Design the link between a prosthetic knee's damper rod and the shaft that drives it. It also has to house the valve's motor. Quantity is 2000 a year.

Origin on the shaft's axis, Z up, X across, Y along the shaft.

- Shaft: 10 mm, in a wrapped bush 12 mm outside and 12 mm long, inside a fork 20 mm wide.
- Below: a flat plate at Z = -44.8 on a steel rod head 39.4 mm across. The head has two M4 threads at X = ±12.9; screw heads are 7 mm wide.
- Motor: 12 mm across, 33 mm long, upright on the same plate and on the same axis. A row of pins leaves it toward +Y, 25.2 mm above the plate.
- Circuit board: flat against the +Y face, two M2 screws at X = ±7.3, Z = -28.3.

The damper pushes with up to 8.3 kN and pulls with 2.8 kN. The link rocks with every step. Rain is kept off by a case.

Shaft, motor and rod share one axis, so the force has to go round the motor. The link becomes an eye on two legs with a window between them, cut from 12 mm thick 7075, the bush's own length.

The window is 11 mm wide and a 12.5 mm bore from below gives the motor its room. Each leg keeps about 39 mm², or 30 where an M2 hole enters. At 8.3 kN that is 8300 / 61 = 136 MPa. Some 5 mm of metal remain between the motor's bore and the bush's seat.

Feet spread to X = ±18 for the M4 screws. Their heads sit in 7.4 mm wells, which clear the legs by 0.2 mm, on 5 mm of metal. In pull each screw carries 1.4 kN.

The window also lets the motor's pins reach the board. The piece is milled in four set-ups, its bush seat is reamed, and it is anodised. The seat is 12 H7, 12.000 to 12.018 mm, measured after anodising. The bush's wall is up to 1.005 mm thick, so its bore is at least 9.99 mm, which clears a shaft ground to f7, 9.987 mm at most. A seat of 11.98 mm could close the bush to 9.97 mm, and the shaft might bind.

The model, in build123d:

```python
"""Rod eye."""

from build123d import *

SIDES = (-1, 1)
PITCH = {1.6: 0.35, 2: 0.4, 2.5: 0.45, 3: 0.5, 4: 0.7, 5: 0.8, 6: 1, 8: 1.25, 10: 1.5}  # ISO 261, coarse
EYE_R = 9
CRANK_D = 10
BUSH_SEAT = 2  # what the seat of a wrapped bush (ISO 3547) is wider than its shaft; H7 after anodising
CUTTER_R = 3.5  # inside corners of milled pieces
YOKE_T, YOKE_GAP, YOKE_ROOF, YOKE_END, YOKE_FOOT, YOKE_TOE, YOKE_BOLT = 12, 5.5, -11.8, -44.8, 9, 18, 12.9
EYE_SCREW_HOLE = 4.3
EYE_SCREW_WELL = 7.4
EYE_SCREW_SEAT = YOKE_END + 5
SERVO_SCREWS, SERVO_THREAD = ((-7.3, -28.3), (7.3, -28.3)), 3.4
MOTOR_D = 12
MOTOR_L = 33
MOTOR_PLAY = 0.5


def drilled(at, along, d, depth):
    add(Solid.make_cylinder(d / 2, depth, Plane(at, z_dir=along)), mode=Mode.SUBTRACT)


def tapped(at, along, d, depth):
    """A blind thread, its core hole three pitches deeper."""
    drilled(at, along, d, depth)
    drilled(at, along, d - PITCH[d], depth + 3 * PITCH[d])


with BuildPart() as eye:
    with BuildSketch(Plane.XZ) as side:
        Circle(EYE_R)
        Rectangle(2 * EYE_R, -YOKE_END, align=(Align.CENTER, Align.MAX))
        with Locations((0, YOKE_END)):
            Rectangle(2 * YOKE_TOE, YOKE_FOOT, align=(Align.CENTER, Align.MIN))
            RectangleRounded(2 * YOKE_GAP, 2 * (YOKE_ROOF - YOKE_END), CUTTER_R, mode=Mode.SUBTRACT)
        fillet([v for v in side.vertices() if abs(v.Y - YOKE_END - YOKE_FOOT) < 0.01], 1.3)
        Circle((CRANK_D + BUSH_SEAT) / 2, mode=Mode.SUBTRACT)  # seat of a wrapped bush 10 x 12
    extrude(amount=YOKE_T / 2, both=True)
    for side in SIDES:
        drilled((side * YOKE_BOLT, 0, YOKE_END), (0, 0, 1), EYE_SCREW_HOLE, YOKE_FOOT)
        drilled((side * YOKE_BOLT, 0, EYE_SCREW_SEAT), (0, 0, 1), EYE_SCREW_WELL, YOKE_FOOT)
    for x, z in SERVO_SCREWS:
        tapped((x, YOKE_T / 2, z), (0, -1, 0), 2, SERVO_THREAD)
    drilled((0, 0, YOKE_END), (0, 0, 1), MOTOR_D + MOTOR_PLAY, MOTOR_L + MOTOR_PLAY)

result = eye.part
```
